A small clockwork is held to its speed by two shoes that swing out against a fixed drum. The rotor carries the shoes, and is also where the clockwork is stopped. Dimensions in mm, from its axis.

- It sits on a pinion's seat, 2.03 in diameter and 1.0 long, above a shoulder of 3.8 diameter.
- Each shoe turns on a pin of 1.006 diameter; the pins stand opposite each other, 3.1 from the axis.
- The drum's bracket begins 1.3 above the shoulder. Its foot comes within 6.4 of the axis.
- A stop lever lies level with the rotor. Its tip has a radius of 0.5. The tip's centre is 6.9 from the axis while the clockwork runs and 5.1 when it must stop.
- Speed is 2,900 rpm. When stopped, the rotor holds back 0.27 N mm.
- 150 a year.

The rotor has to let the lever's tip in and still be caught by it. With the lever in, the tip reaches to 4.6 from the axis. So the disc has a radius of 4.3 and runs free, and one lug reaches out to 5.47 and is caught over almost 0.9. With the lever out, the tip stays at 6.4 and the lug passes it by 0.9.

At rest the load on the lug is only 0.27 / 5 = 0.05 N. The blow that stops it is far greater. At full speed the rotor, its shoes and the wheel that drives it hold about 0.7 N mm; if lever and pivots give by some 0.07, the force peaks near 2 x 0.7 / 0.07 = 20 N. The lever comes in over some six turns of the rotor, so the blow can fall on the lug's very end. There it acts 1.2 outside the disc, and bends the lug's root of 1 x 1 with 20 x 1.2 x 6 = 144 N/mm². Half-hard brass yields at some 300, so a 1 mm sheet of it is ample. It fills the pinion's seat and stays 0.3 below the drum's bracket. The lug is 1 mm wide. It weighs about 10 mg, and its imbalance at full speed is some 0.005 N, which the pivots can take.

The outline is cut by laser. The bore of 2.0 and the pin holes of 0.99 are then reamed in one jig, because both are press fits and the shoes must stand evenly in the drum.

The model, in build123d:

```python
"""Governor rotor."""

from build123d import *

TIGHT = 0.01
LEVER_T = 1
PIN_HOLE = 1 - TIGHT
WHEEL_SEAT = 2
ROTOR_R = 4.3
LUG_TIP = 5.5
SHOE_PIN_R = 3.1


def shape(*points):
    """A polygon that faces up."""
    face = Face(Wire.make_polygon(points))
    return face if face.normal_at().Z > 0 else Face(Wire.make_polygon(points[::-1]))


def disc(centre, d):
    return Face(Wire.make_circle(d / 2, Plane((*centre, 0))))


def plate(faces, thickness, holes=(), windows=(), origin=(0, 0)):
    """A flat piece from its outline, its holes (centre, diameter) and its windows, drawn about origin."""
    with BuildPart() as piece:
        with BuildSketch():
            with Locations((-origin[0], -origin[1])):
                for face in faces:
                    add(face)
                for face in [*windows, *(disc(*hole) for hole in holes)]:
                    add(face, mode=Mode.SUBTRACT)
        extrude(amount=thickness)
    return piece.part


def oblong(x0, x1, y0, y1):
    return shape((x0, y0), (x1, y0), (x1, y1), (x0, y1))


lug = oblong(0, LUG_TIP - 0.03, -0.5, 0.5)

result = plate([disc((0, 0), 2 * ROTOR_R), lug], LEVER_T, [((0, 0), WHEEL_SEAT), ((0, SHOE_PIN_R), PIN_HOLE), ((0, -SHOE_PIN_R), PIN_HOLE)])
```
